- Turns the blades of a sealed 10 kV switch to closed, open and earthed (0, 60 and 120 degrees), and insulates the three poles from each other and from the earthed drive shaft.
- Datum: the rotor's axis and the middle pole. Poles at 0 and ±210 mm.
- Each pole has two copper blades, 30 x 4 x 190 mm, centred across the axis with their inner faces 14 mm apart.
- A steel shaft enters from the front. Its 17 mm square root lies between -317 and -267 mm.
- The housing's cavity has a radius of 120 mm and ends at ±306 mm. Bearing bores of 30.3 mm go 11.5 mm deeper.
- Torque if the blades jam: 129 N m by hand and 37 by spring, 166 N m in all.
- SF6 at 0.4 bar gauge, -25 to +40 °C outdoors, 75 kV impulse.
- 400 a year.

The rotor has to carry torque and insulate at once, so I cast it in epoxy round the shaft and the six blades. No screw can then work loose in the sealed gas.

The body is 50 mm round and 611.4 mm long, which leaves 0.3 mm at each end of the cavity. Journals of 30 mm run directly in the housing.

At each pole a block of 54 x 54 x 40 mm holds the blades. Beside a 30 mm blade it leaves two webs of 12 x 54 mm, with a mean shear of 166,000/42/648 = 6.1 MPa.

Between the shaft's end and the nearest blade lie 46 mm of resin: 75/46 = 1.6 kV/mm.

Three ribs of 90 mm stand between neighbouring poles. Each adds 2 x 20 mm of surface, so the path from block to block grows from 170 to 290 mm.

The part in build123d (millimetres):

```python
"""Switch rotor. Its axis is y, which runs from front to back; the origin lies 530 mm in front of the middle pole."""

from build123d import *

def row(count, pitch, middle=0):
    """Evenly spaced places about a middle."""
    return [middle + (k - (count - 1) / 2) * pitch for k in range(count)]


MV_POLE_Y, MV_POLE_PITCH = 530, 210
POLES = row(3, MV_POLE_PITCH, MV_POLE_Y)
SHELL_Y = (200, 860)
SHELL_END = 24
JAW_T = 8
BLADE = (30, 4, 190)
BLADE_SET = 3
ROTOR_D = 50
JOURNAL_D = 30
SHAFT_SQUARE = 17
JOURNAL_IN = 13
SHAFT_ROOT = 50
CUT = Mode.SUBTRACT
HALF_TURNS = [Rot(0, 0, 0), Rot(0, 0, 180)]
X, Y, Z = Vector(1, 0, 0), Vector(0, 1, 0), Vector(0, 0, 1)


def facing(point, z_dir, x_dir=None):
    """A place at a point, with its z axis along z_dir."""
    z_dir = Vector(z_dir)
    return Location(Plane(origin=point, x_dir=x_dir or (Y if abs(z_dir.X) > 0.1 else X), z_dir=z_dir))


def outline(points):
    return Face(Wire.make_polygon([Vector(*p) for p in points]))


def run(section, axis, start, end, mode=Mode.ADD):
    """Extrudes a section along an axis. Its points are (y, z) for X, (x, z) for Y and (x, y) for Z."""
    plane = Plane.YZ if axis is X else Plane.XZ if axis is Y else Plane.XY
    extrude(Pos(axis * start) * (plane * section), amount=end - start, dir=axis, mode=mode)


def holes(points, d, axis=Z, length=20, mode=CUT):
    """Round holes along an axis, each centred on its point."""
    with Locations(*[facing(p, axis) for p in points]):
        Cylinder(d / 2, length, mode=mode)


def mirrored(points):
    return [*points, *[(-x, z) for x, z in reversed(points) if abs(x) > 0.001]]


def blade_spots():
    return [Pos(0, pole, 0) * turn * Pos(0, JAW_T / 2, 0) for pole in POLES for turn in HALF_TURNS]


def shaft_square():
    half = SHAFT_SQUARE / 2
    return mirrored([(half - 1, -half), (half, 1 - half), (half, half - 1), (half - 1, half)])


length = SHELL_Y[1] - SHELL_Y[0]
with BuildPart() as part:
    holes([(0, MV_POLE_Y, 0)], ROTOR_D, Y, length - 2 * SHELL_END - 0.6, Mode.ADD)
    holes([(0, MV_POLE_Y, 0)], JOURNAL_D, Y, length - 2 * JOURNAL_IN, Mode.ADD)
    holes([(0, y, 0) for middle in row(2, MV_POLE_PITCH, MV_POLE_Y) for y in row(3, 60, middle)], ROTOR_D + 40, Y, 8, Mode.ADD)  # creepage ribs
    with Locations(*[(0, y, 0) for y in POLES]):
        Box(ROTOR_D + 4, 40, ROTOR_D + 4)
    run(outline(shaft_square()), Y, SHELL_Y[0], SHELL_Y[0] + JOURNAL_IN + SHAFT_ROOT, CUT)
    with Locations(*blade_spots()), Locations((0, BLADE_SET + BLADE[1] / 2, 0)):
        Box(*BLADE, mode=CUT)

result = part.part
```
